Job: take a ten-rib PJ belt's drive to the knife spindle of a food cutter, and clamp the spindle's lower bearing in the same go. The driving pulley is 50 mm and turns at 2,800 rpm; the knife needs 1,400.

Datum: the belt's middle plane on the spindle's axis, up positive. The spindle's seat is 19.98 mm, ending at -2.5, with a 6 mm parallel key, 18 mm long with round ends, 2.5 mm proud. The 6205 bearing's lower face is at +21; its inner ring is 33.6 mm across. The fixed bearing housing, 64 mm or more across, comes down to +15.5. An M8 bolt in the spindle's end pulls everything up; with its washers it is 9.3 mm high and 24 mm wide. A cover lies at -20.

A jammed knife gives 19 N m. Dry, warm, some belt dust. 2,000 a year.

Half the speed means twice the driver's size: 100 mm, with ten PJ grooves at 2.34 mm pitch in a 26 mm rim. I turn it from 6061-T6 bar, so that bore and grooves come from one chucking and run true, and then broach the keyway.

The rim's top is at +13, 2.5 mm under the housing. A 32 mm boss goes on up to +21 and presses on the bearing's inner ring only.

From below, an 84 mm dish, 10 mm deep, takes the bolt and its washers, so nothing hangs below the rim. The dish's floor is at -3, half a millimetre past the spindle's end, so the bolt clamps the pulley and not the shaft.

In a jam the key pushes with 19,000 / 10 = 1,900 N on 12 × 2.5 mm of straight flank: 63 MPa, which this alloy carries.

The part in OpenSCAD (millimetres):

```openscad
// Spindle pulley. Its boss clamps the lower bearing on the spindle's collar, and the bolt's head lies in its dish.

$fn = 180;
eps = 0.01;

SHEET = 1.5;
PLATE = 4;
BASE_Z = 32;
BASE_H = 103;
DECK_Z = BASE_Z + BASE_H;
LARGE_D = 100;
PULLEY_W = 26;
PULLEY_BOSS = 32;
LARGE_L = 24;
RIBS = 10;
RIB_PITCH = 2.34;
RIB_ANGLE = 40;
RIB_DEPTH = 2.1;
RIB_ROOT = 0.4;
BELT_Z = 52;
KEYWAY = 6.04;
KEY_ROOM = 2.8;
BEARING_W = 15;
BEARING_GAP = 18;
SEAT_TOP = -8.5;
SPINDLE_D = 20;
PLATE_Z = DECK_Z - SHEET - PLATE;
SEAT_LOW = SEAT_TOP - 2 * BEARING_W - BEARING_GAP;
LARGE_TOP = PLATE_Z + SEAT_LOW - BELT_Z;

// How far a face that leans by the angle runs sideways over the length.
function run(length, angle) = length * tan(angle);

GROOVES = [for (k = [0 : RIBS - 1]) (k - (RIBS - 1) / 2) * RIB_PITCH];

module rod(d, z0, z1) {
    translate([0, 0, z0])
        cylinder(d = d, h = z1 - z0);
}

module keyway(d, z0, z1) {
    translate([0, -KEYWAY / 2, z0])
        cube([d / 2 + KEY_ROOM, KEYWAY, z1 - z0]);
}

// The zigzag of the PJ profile as radius and height, about the belt's middle.
function rib_line(d, depth) =
    let (
        mouth = RIB_ROOT / 2 + run(RIB_DEPTH, RIB_ANGLE / 2),
        root = mouth - run(depth, RIB_ANGLE / 2)
    )
    [
        for (groove = GROOVES)
            for (p = [[0, -mouth], [depth, -root], [depth, root], [0, mouth]])
                [d / 2 - p[0], groove + p[1]]
    ];

module pulley_rim(d) {
    z = PULLEY_W / 2;
    rotate_extrude()
        polygon(concat(
            [[0, -z], [d / 2, -z]],
            rib_line(d, RIB_DEPTH),
            [[d / 2, z], [0, z]]
        ));
}

low = LARGE_TOP - LARGE_L;
top = LARGE_TOP;

difference() {
    union() {
        pulley_rim(LARGE_D);
        rod(PULLEY_BOSS, 0, top);
    }
    rod(LARGE_D - 16, -PULLEY_W, low);
    rod(SPINDLE_D, low - eps, top + eps);
    keyway(SPINDLE_D, low - eps, top + eps);
}
```
